A 58 kg battery slides sideways through an electric truck, and its two ends show in the side walls. Each end needs a closure that also keeps the battery from sliding out.

- Datum: the middle of the charging port in the battery's end face. The end face is flush with the outside of the wall.
- The battery has four M6 threads, 40 mm to each side of the datum and 42 mm above and below it.
- A round plug of 42 mm passes through at the datum on one side of the truck.
- The wall's opening runs from 112 mm on one side of the datum to 112 mm on the other, and from 428 mm below to 155 mm above.
- Sideways load: the battery's own weight, 570 N, either way.
- Fitters take it off with a hand tool.
- 400 a year, two to a truck, the same for both sides.

Screwed to the battery and wider than the opening, the door becomes the lock: the battery can't slide without pulling the door against the wall. It overlaps the wall by 8 mm on one side and 27 mm on the other. With a door at each end, both directions are held, and 570 N is light work for the overlap.

A flat 3 mm sheet of S235 does this, laser cut and painted. Being flat, the same piece turns over for the other side of the truck. Four 6.6 mm holes take the M6 screws, and a 44 mm hole gives the plug 1 mm all round.

The foot stays 6 mm above the opening's lower edge. The upper edge runs straight across, 163 mm above the datum, with 6 mm corners, and overlaps the wall by 8 mm there too. A lower door, up to 98 mm above the datum, would still cover the battery's end and lock it. But the opening runs up to 155 mm: a gap 57 mm high would be left along its whole 224 mm, and a hand could reach through it to the power plug on top of the battery.

The part in build123d (millimetres):

```python
"""Battery door. x runs along the truck and y up; the datum, the middle of the charging port, is at SOCKET and not at the origin."""

import math
from build123d import *

T3 = 3.04
DOOR_OUTLINE = [(-358, 158, 6), (-99, 158, 6), (-99, 743, 6), (-358, 743, 6)]  # the top overlaps the wall by 8
SOCKET = (-238, 580)
SOCKET_D = 42
SOCKET_SCREWS = [(SOCKET[0] + y, SOCKET[1] + z) for y in (-40, 40) for z in (-42, 42)]
CUT = Mode.SUBTRACT


def turn_at(points, k):
    """Directions into and out of corner k, and the angle that it turns to the left."""
    a, b, c = (Vector(*points[i % len(points)][:2]) for i in (k - 1, k, k + 1))
    into, out = (b - a).normalized(), (c - b).normalized()
    return into, out, math.atan2(into.cross(out).Z, into.dot(out))


def run(points, closed=False):
    """Lines and arcs through corners (x, y) or (x, y, radius)."""
    edges, ends = [], []
    for k, (x, y, *radius) in enumerate(points):
        a = b = corner = Vector(x, y)
        if radius and radius[0] > 0:
            into, out, angle = turn_at(points, k)
            leg = radius[0] * math.tan(abs(angle) / 2)
            a, b = corner - into * leg, corner + out * leg
            edges.append(Edge.make_tangent_arc(a, into, b))
        ends.append((a, b))
    pairs = zip(ends, ends[1:] + ends[:closed])
    return edges + [Edge.make_line(p[1], q[0]) for p, q in pairs if (p[1] - q[0]).length > 1e-6]


def face(points):
    flat = Face(Wire(run(points, True)))
    return flat if flat.normal_at().Z > 0 else -flat


def outline(points, mode=Mode.ADD):
    add(face(points), mode=mode)


def holes(spots, d):
    with Locations(*spots):
        Circle(d / 2, mode=CUT)


with BuildPart() as p:
    with BuildSketch():
        outline(DOOR_OUTLINE)
        holes(SOCKET_SCREWS, 6.6)
        holes([SOCKET], SOCKET_D + 2)
    extrude(amount=T3)

result = p.part
```
